This is the floor plate of a one-person air shower, and everything else stands on it. Take the middle of its top face as datum, 50 mm above the building floor: two cabinets of 400 × 1000 mm and up to 150 kg stand flush with its ends at x ±795 and y ±500, held by ST4.2 tapping screws at x ±465 and ±745, y ±200 and ±420, while M10 floor anchors pass at x ±594, y ±420. Seven stiffeners 940 mm long run along y beneath it at 198 mm pitch, stitch welded to it, with flat tops that leave 146 mm unsupported between them, where a 150 kg person walks along y on a glued 1.2 mm stainless tread; we need 200 a year for indoor use.

The plate has to bridge 146 mm under one foot. Taking 1500 N at mid-span with fixed edges, the moment is 1500 × 146 / 8 = 27,400 N mm. By its stiffness, the tread takes 17% of it. With the rest spread along a 250 mm shoe, 2 mm sheet sees 136 MPa, just under the 140 MPa I allow for DC01. Sheet of 1.5 mm would see 196 MPa.

I laser cut and fold one blank into a tray turned upside down, and powder coat it once the stiffeners are welded in. Its 50 mm sides hide the stiffeners, and 25 mm returns at the bottom give them a broad edge on the floor. That leaves 950 mm between the front and rear returns for the 940 mm stiffeners. The returns at the two x ends stop about 75 mm short of the corners, to make room for the brake's punch in the last bends.

The sixteen screw holes are Ø3.3 pilots, so the tapping screws cut their own thread. The four anchor holes are Ø12.

CAD program (build123d, mm):

```python
"""Base pan. The origin lies on the building floor, 50 mm below the middle of the top face."""

import math
from build123d import *

WIDTH = 1590
DEPTH = 1000
CABINET_W = 400
PASSAGE = WIDTH - 2 * CABINET_W
BASE_H = 50
T2 = 2
FLANGE = 25
CORNER_GAP = 0.2
TAPPING_PILOT = 3.3
STIFFENER_PITCH = 198
STIFFENERS = 7
ANCHOR_D, ANCHOR_X, ANCHOR_Y = 12, STIFFENERS // 2 * STIFFENER_PITCH, 420  # M10 floor anchors
SHELL_R = 3
FLOOR_SCREWS = [(u, y) for u in (70, 350) for y in (-420, -200, 200, 420)]
UP = (Align.CENTER, Align.CENTER, Align.MIN)


def strip(path, t, radii=()):
    """Section of folded sheet. The path runs along one face, with the metal on its left; radii: inside, bend by bend."""
    points = [Vector(*p) for p in path]
    ways = [(b - a).normalized() for a, b in zip(points, points[1:])]
    lefts = [Vector(-w.Y, w.X) for w in ways]
    with BuildSketch(mode=Mode.PRIVATE) as section:
        with BuildLine():
            for depth in (0, t):
                here = points[0] + lefts[0] * depth
                for k, (a, b) in enumerate(zip(ways, ways[1:])):
                    turn = math.atan2(a.cross(b).Z, a.dot(b))
                    setback = ((radii[k] if radii else t) + t * (turn > 0)) * math.tan(abs(turn) / 2)
                    start = points[k + 1] - a * setback + lefts[k] * depth
                    Line(here, start)
                    here = points[k + 1] + b * setback + lefts[k + 1] * depth
                    TangentArc(start, here, tangent=a)
                Line(here, points[-1] + lefts[-1] * depth)
            Line(points[0], points[0] + lefts[0] * t)
            Line(points[-1], points[-1] + lefts[-1] * t)
        make_face()
    return section.sketch


def pan(length, width, height, t, lips=(0, 0), gap=CORNER_GAP, r=0):
    """A tray on z = 0 with four flanges folded up and relieved corners; lips: returns on the flanges across x and across y; r: inside radius, if not one thickness."""
    radii, bend = [r or t] * 2, (r or t) + t
    with BuildPart(mode=Mode.PRIVATE) as tray:
        for plane, across, along, lip in ((Plane.XZ, length / 2, width / 2, lips[0]), (Plane.YZ, width / 2, length / 2, lips[1])):
            wall_top, run = height - bend * bool(lip), along - t - gap
            extrude(plane * strip([(-across, wall_top), (-across, 0), (across, 0), (across, wall_top)], t, radii), amount=along - bend, both=True)
            with BuildSketch(plane):  # the flanges run on into the corners
                with Locations(*[(s * (across - t / 2), (wall_top + bend) / 2) for s in (1, -1)]):
                    Rectangle(t, wall_top - bend)
            extrude(amount=run, both=True)
            if lip and plane == Plane.XZ:  # these returns stop short, for the punch of the last bends; beside them the flange rises to its full height
                tab = height + lip - 2 * t
                with Locations((0, 0, wall_top)):
                    with GridLocations(length - t, 2 * run - tab, 2, 2):
                        Box(t, tab, bend, align=UP)
                run -= tab + t
            if lip:
                for path in ([(across, height / 2), (across, height), (across - lip, height)], [(lip - across, height), (-across, height), (-across, height / 2)]):
                    extrude(plane * strip(path, t, radii), amount=run, both=True)
    return tray.part


def holes(plane, places, d, reach):
    """Cuts round holes through whatever lies within reach of the plane."""
    with BuildSketch(plane, mode=Mode.PRIVATE) as circles:
        with Locations(*places):
            Circle(d / 2)
    extrude(circles.sketch, amount=reach, both=True, mode=Mode.SUBTRACT)


with BuildPart() as base:
    with Locations((0, 0, BASE_H)):
        add(pan(WIDTH, DEPTH, BASE_H, T2, (FLANGE, FLANGE), r=SHELL_R), rotation=(180, 0, 0))
    top = Plane.XY.offset(BASE_H)
    holes(top, [(s * (PASSAGE / 2 + u), y) for s in (-1, 1) for u, y in FLOOR_SCREWS], TAPPING_PILOT, T2)
    holes(top, [(a * ANCHOR_X, b * ANCHOR_Y) for a in (-1, 1) for b in (-1, 1)], ANCHOR_D, T2)

result = base.part
```
